- Two of these per robot hold the rear service door, which is opened to change the battery. 200 a year.
- Datum: the post's centre line, where it meets the floor.
- It stands on a 3 mm steel floor plate.
- The door is 2 mm sheet and lies against the post's rear face. Its M5 x 12 screws enter on the centre line, 62 and 130 mm above the floor.
- The battery slides past on one side, 12 mm from the centre line.
- The cover's underside is 162 mm above the floor.
- Load: a bump at the rear reaches each post as about 100 N forward, at the lower screw.
- Indoors, with dust and some damp. The door is opened often over the robot's life.

Strength hardly matters here: 100 N at 62 mm is 6.2 N m, which a 16 mm square section takes at 9 MPa. The thread sets the size. A 12 mm screw through the 2 mm door has 10 mm left to bite, and the bar gives it solid steel, where thin sheet would need a nut that can come loose.

So the post is 16 mm square S235 bar, sawn to 140 mm, with two M5 holes tapped right through. Square stock offers the door a flat face without milling, and its sawn end can be welded straight to the floor. Its side stays 4 mm clear of the battery. The length leaves 7.5 mm of metal above the upper hole and 22 mm of air under the cover.

The part in CadQuery (millimetres):

```python
"""Door post."""

import cadquery as cq

BAND_LOW = 35
PLATE_T = 3
FLOOR_TOP = BAND_LOW + PLATE_T
DOOR_POST, DOOR_POST_TOP, DOOR_SCREW_Z = 16, 178, (100, 168)

post = (
    cq.Workplane("XY")
    .box(DOOR_POST, DOOR_POST, DOOR_POST_TOP - FLOOR_TOP, centered=(True, True, False))
    .faces("<Y")
    .workplane(origin=(0, 0, 0))
    .pushPoints([(0, z - FLOOR_TOP) for z in DOOR_SCREW_Z])
    .hole(5)  # M5
)

result = post
```
